The palm of a three-finger robotic hand carries the first servo of each finger. Heights count from the stand plate it sits on, radii from its M5 bolt; the plate is 3 mm thick with a slot of 4.5 × 8.5 mm, long side radial, 16 mm out. Three servos lie 120° apart, one over the slot, sloping 10° down outward, with level shafts 61.7 mm out and 11.4 mm up. Each case is 28 × 13 mm with its shaft 6 mm from the outer end and ear holes 33 mm apart; the ears' undersides lie 4.7 mm from the radial plane, toward the shaft's end. Opposite each shaft, a 4.4 mm journal, 3 mm long, needs a bearing 11.6 to 14.6 mm from that plane. The servo's lead leaves the outer end of the case 9.3 mm from that plane, on the journal's side. A yoke turns from -60 to 90° (up) round each shaft, its bridge beyond a radius of 12.3 mm and its cheeks beyond 15.5 mm from that plane on both sides. Stall torque is 0.75 N m; five a year.

Three servo seats at compound angles, in five pieces a year, suit printing in ABS. The hub is printed with its disc level, so bending in the arms runs almost along the layers.

A disc 70 mm across and 4 mm thick carries three arms, each the seat of one servo. An arm is 4 mm thick and 27.6 mm wide; at stall the plate alone sees 750 ÷ 74 mm³, about 10 MPa. Ribs 4 mm thick run beneath to about 51 mm from the bolt and stiffen it. An 18 mm boss takes the bolt's clamp, and a 4 × 8 mm key under one rib stops the hub turning.

Two posts, 5 mm deep, take the ear screws. A short 3 mm lug holds the journal in a reamed 4.5 mm bore. Everything near a shaft stays within 11.8 mm of its axis, 0.5 mm inside the yoke. The side above each servo is open, so it goes in after printing and comes out for repair.

The part in CadQuery (millimetres):

```python
"""Hub. The disc's top face is at z = 0, the stand plate at z = -10. Each of the three arms is the cradle of a first servo."""

import math

import cadquery as cq

PITCH = 34
YOKE_W = 37
CHEEK_T = 3
BRIDGE_IN = 12.3
EDGE_R = 0.8
CHEEK_OUT = YOKE_W / 2
CHEEK_IN = CHEEK_OUT - CHEEK_T
FLOOR_GAP, POCKET_PLAY, BASE_PLAY, SWING_GAP, LEAD_IN = 0.9, 0.2, 0.3, 0.5, 0.4
SWING_R = BRIDGE_IN - SWING_GAP
FLOOR_T = 3
POST_H = 5
POST_REACH = 4
FLOOR_Z = -CHEEK_IN + FLOOR_GAP
FLOOR_TOP = FLOOR_Z + FLOOR_T
MINI = (28, 13)
CASE_NOSE = 6
EAR_OUT = 4.5
EAR_RISE = 16
EAR_HOLE_OUT = 2.5
CASE_Z = FLOOR_TOP + BASE_PLAY
EAR_Z = CASE_Z + EAR_RISE
POCKET_FRONT = CASE_NOSE + POCKET_PLAY
ROOT_BACK, ROOT_SIDE = CASE_NOSE - MINI[0] - POCKET_PLAY, MINI[1] / 2 + POCKET_PLAY
PILOT_D, PILOT_DEPTH = 1.6, 7
LEAD_Z = CASE_Z + 2
LEAD_ROOM = 3
PIN_CHAMFER = 0.3
PIVOT_D = 4.5
HUB_D = 70
HUB_T = 4
ARM_ROOT, ARM_L, ARM_FALL, ARM_HORN_SIDE, LUG_R, GUSSET = 31, 30, 10, 13, 5.5, 3
LUG_FOOT, POST_BLEND = 12, 4
HUB_BOSS_D, HUB_BOSS_H, RIB_T, RIB_REACH = 18, 6, 4, 48
KEY_L = 8
KEY_AT = 16
M5_CLEAR = 5.5
PLY = 3
BEARING = {"right": -30, "rear": 90, "left": 210}


def block(x, y, z):
    """A box between the given limits."""
    return (
        cq.Workplane("XY")
        .box(x[1] - x[0], y[1] - y[0], z[1] - z[0], centered=False)
        .translate((x[0], y[0], z[0]))
    )


def ear_holes(servo):
    return [CASE_NOSE - servo[0] - EAR_HOLE_OUT, CASE_NOSE + EAR_HOLE_OUT]


def seat_holes(servo):
    """Pilot holes for the ear screws and the journal's bore. Origin on the shaft's axis in the radial plane, X outward along the servo, Z toward the shaft's end."""
    pilots = (
        cq.Workplane("XY", origin=(0, 0, EAR_Z))
        .pushPoints([(x, 0) for x in ear_holes(servo)])
        .circle(PILOT_D / 2)
        .extrude(-PILOT_DEPTH)
    )
    bore = (
        cq.Workplane("XZ")
        .polyline([
            (0, FLOOR_Z),
            ((PIVOT_D + PIN_CHAMFER) / 2, FLOOR_Z),
            (PIVOT_D / 2, FLOOR_Z + PIN_CHAMFER),
            (PIVOT_D / 2, FLOOR_TOP),
            (0, FLOOR_TOP),
        ])
        .close()
        .revolve(360, (0, 0, 0), (0, 1, 0))
    )
    return pilots.union(bore)


def pocket(back):
    """The room that a servo is set into, with a lead-in at each ear seat."""
    front, c = POCKET_FRONT, LEAD_IN
    return (
        cq.Workplane("XZ")
        .polyline([
            (back, FLOOR_TOP),
            (front, FLOOR_TOP),
            (front, EAR_Z - c),
            (front + c, EAR_Z),
            (front + c, CHEEK_OUT),
            (-PITCH, CHEEK_OUT),
            (-PITCH, EAR_Z),
            (back - c, EAR_Z),
            (back, EAR_Z - c),
        ])
        .close()
        .extrude(ROOT_SIDE, both=True)
    )


def on_arm(body):
    """Carry a body from the servo's frame to an arm that points along X."""
    return (
        body.rotate((0, 0, 0), (1, 0, 0), 90)
        .translate((ARM_L, 0, ROOT_SIDE))
        .rotate((0, 0, 0), (0, 1, 0), ARM_FALL)
        .translate((ARM_ROOT, 0, 0))
    )


seat, ear_end = -ROOT_SIDE, CASE_NOSE - MINI[0] - EAR_OUT
plate = (
    cq.Workplane("XZ", origin=(0, seat, 0))
    .polyline([
        (-ARM_L, FLOOR_Z),
        (0, FLOOR_Z),
        (0, LEAD_Z + LEAD_ROOM),
        (SWING_R, EAR_Z - POST_H),
        (SWING_R, EAR_Z),
        (0, ARM_HORN_SIDE),
        (-ARM_L, ARM_HORN_SIDE),
    ])
    .close()
    .extrude(HUB_T)
)
lug_end = math.radians(145)
lug = (
    cq.Workplane("XY", origin=(0, 0, FLOOR_Z))
    .moveTo(-LUG_FOOT, seat)
    .lineTo(0, seat)
    .lineTo(0, -LUG_R)
    .threePointArc((LUG_R, 0), (LUG_R * math.cos(lug_end), LUG_R * math.sin(lug_end)))
    .close()
    .extrude(FLOOR_T)
)
posts = (
    cq.Workplane("XY", origin=(0, 0, EAR_Z - POST_H))
    .polyline([
        (ear_end - GUSSET, seat),
        (ROOT_BACK, seat),
        (ROOT_BACK, MINI[1] / 2),
        (ear_end - 1, MINI[1] / 2),
    ])
    .close()
    .polyline([
        (POCKET_FRONT, seat),
        (SWING_R, seat),
        (SWING_R, POST_REACH),
        (POCKET_FRONT, POST_REACH),
    ])
    .close()
    .extrude(POST_H)
)
swing = (
    cq.Workplane("XY")
    .moveTo(-HUB_D, -SWING_R)
    .lineTo(0, -SWING_R)
    .threePointArc((SWING_R, 0), (0, SWING_R))
    .lineTo(-HUB_D, SWING_R)
    .close()
    .extrude(YOKE_W, both=True)
)
arm = plate.union(lug).union(posts).intersect(swing).cut(pocket(ROOT_BACK))
arm = (
    arm.edges("%CIRCLE")
    .edges(cq.selectors.NearestToPointSelector((SWING_R, 0, EAR_Z)))
    .fillet(EDGE_R)
)
arm = (
    arm.edges("|X")
    .edges(cq.selectors.NearestToPointSelector((ear_end, seat, EAR_Z - POST_H)))
    .fillet(POST_BLEND)
)
arm = arm.faces(">Y").edges("not >Z").fillet(EDGE_R)
arm = on_arm(arm.cut(seat_holes(MINI)))

bottom = -HUB_T - HUB_BOSS_H
arm_room = on_arm(block((-ARM_L, 0), (seat, 0), (FLOOR_Z, ARM_HORN_SIDE)))
rib = (
    cq.Workplane("XZ")
    .polyline([
        (0, bottom),
        (RIB_REACH, bottom),
        (RIB_REACH + HUB_BOSS_H, bottom + HUB_T),
        (ARM_ROOT, -HUB_T / 2),
        (0, -HUB_T / 2),
    ])
    .close()
    .extrude(RIB_T / 2, both=True)
)
key = (
    cq.Workplane("XY", origin=(0, KEY_AT, bottom))
    .rect(RIB_T, KEY_L)
    .extrude(-(PLY - LEAD_IN))
    .faces("<Z")
    .edges()
    .chamfer(LEAD_IN)
)

part = cq.Workplane("XY").circle(HUB_D / 2).extrude(-HUB_T)
for bearing in BEARING.values():
    part = part.cut(arm_room.rotate((0, 0, 0), (0, 0, 1), bearing))
for bearing in BEARING.values():
    part = part.union(arm.rotate((0, 0, 0), (0, 0, 1), bearing))
part = part.union(cq.Workplane("XY").circle(HUB_BOSS_D / 2).extrude(bottom))
for bearing in BEARING.values():
    part = part.union(rib.rotate((0, 0, 0), (0, 0, 1), bearing))
part = part.union(key)
part = part.cut(cq.Workplane("XY").circle(M5_CLEAR / 2).extrude(bottom))

result = part
```
